Seven sockets in a car-charging connector would slide back when the car's pins push on them, with up to 80 N in all; this part stops them. Seen along the connector's axis, five large ones stand at (0, 0), (±16, 0) and (±8, -13.9), and step from 9 to 6 mm. Two small ones at (±8, 11.2) step from 5 to 3.6 mm. All steps lie 40.5 mm behind the connector's face, and the thinner ends run on to 56 and 52 mm, where wires are joined. A sponge in front must be kept squeezed to 2 mm. Four 8.4 mm towers pass through at (±17, 13.5) and (±19.7, -11.4). Ribs that run sideways from the towers give support 44.5 mm behind the face. The room is 61 mm wide, round below, and flat 24.9 mm above the axis. The parts carry 400 V; 20,000 a year.

The push is spread over seven points and the support lies near the rim, so the part is a stiff plate that fills the room. Glass-filled, flame-retardant polyamide insulates and stays stiff when warm. A simple two-plate mould makes it, as every hole runs one way.

The plate is 4 mm thick, exactly the distance from the sockets' steps to the ribs behind. Its flat front also keeps the sponge squeezed. The large holes are 6.3 mm, so each 9 mm body rests on a ring 1.35 mm wide; the small ones are 3.9 mm.

Behind each hole a sleeve runs back 6.5 mm. The sleeves keep neighbouring wire joints apart and guide the barrels, and leave the last 5 mm of the large ones and 1 mm of the small ones free. Holes of 8.9 mm clear the towers. The plate has no hooks or threads, because the ribs trap it once the connector is screwed together.

The model, in CadQuery:

```python
"""Contact retainer."""

from math import radians, tan
import cadquery as cq

WALL = 3
COVE = WALL / 2  # radius of the plate's two upper corners
FOAM = 3
SQUEEZE = 1
LIVE_WAYS = {"N": (-16, 0), "L1": (16, 0), "L2": (8, -13.9), "L3": (-8, -13.9)}
SIGNAL_WAYS = {"CP": (-8, 11.2), "PP": (8, 11.2)}
POWER_BARREL, SIGNAL_BARREL = 6, 3.6  # diameters
WAYS = [([(0, 0), *LIVE_WAYS.values()], POWER_BARREL), (list(SIGNAL_WAYS.values()), SIGNAL_BARREL)]
NOSE_BACK = -38.5
RETAINER_T = 4
SLEEVE_L = 6.5
MAT_SEAT = NOSE_BACK - FOAM + SQUEEZE
NOSE_SCREWS = [(side * x, y) for side in (-1, 1) for x, y in ((17, 13.5), (19.7, -11.4))]
TOWER_D = 8.4
HEAD_R = 35
HEAD_TOP = 28.5
HEAD_HALF = 23


def posts(places, d, start, end, draft=0.6):
    """Round bosses or core pins that are d across at their end and grow toward their start."""
    root = d / 2 + abs(end - start) * tan(radians(draft))
    post = (
        cq.Workplane("XZ")
        .polyline([(0, start), (root, start), (d / 2, end), (0, end)])
        .close()
        .revolve(360, (0, 0, 0), (0, 1, 0))
        .val()
    )
    return cq.Workplane("XY").pushPoints(places).eachpoint(lambda loc: post.moved(loc))


def head_section(r, half, top):
    """Round below, flat on top."""
    face = cq.Sketch().arc((-r, 0), (0, -r), (r, 0))
    for side in (-1, 1):
        face = face.edge(
            cq.Edge.makeTangentArc(
                cq.Vector(side * r, 0, 0), cq.Vector(0, 1, 0), cq.Vector(side * half, top, 0)
            )
        )
    return face.segment((-half, top), (half, top)).assemble()


def head_face(inset):
    """The head's front, moved in by inset."""
    return (
        head_section(HEAD_R - inset, HEAD_HALF - 0.6 * inset, HEAD_TOP - inset)
        .vertices(">Y")
        .fillet(COVE)
        .reset()
    )


back = MAT_SEAT - RETAINER_T
plate = (
    cq.Workplane("XY", origin=(0, 0, MAT_SEAT))
    .placeSketch(head_face(WALL + 1.7))
    .extrude(back - MAT_SEAT, taper=1)
)
for places, barrel in WAYS:  # sleeves part the crimps
    plate = plate.union(posts(places, barrel + 3.8, back, back - SLEEVE_L, 1))
    plate = plate.cut(posts(places, barrel + 0.3, back - SLEEVE_L, MAT_SEAT, 0.6))
plate = plate.cut(posts(NOSE_SCREWS, TOWER_D + 0.5, back, MAT_SEAT, 1))

result = plate
```
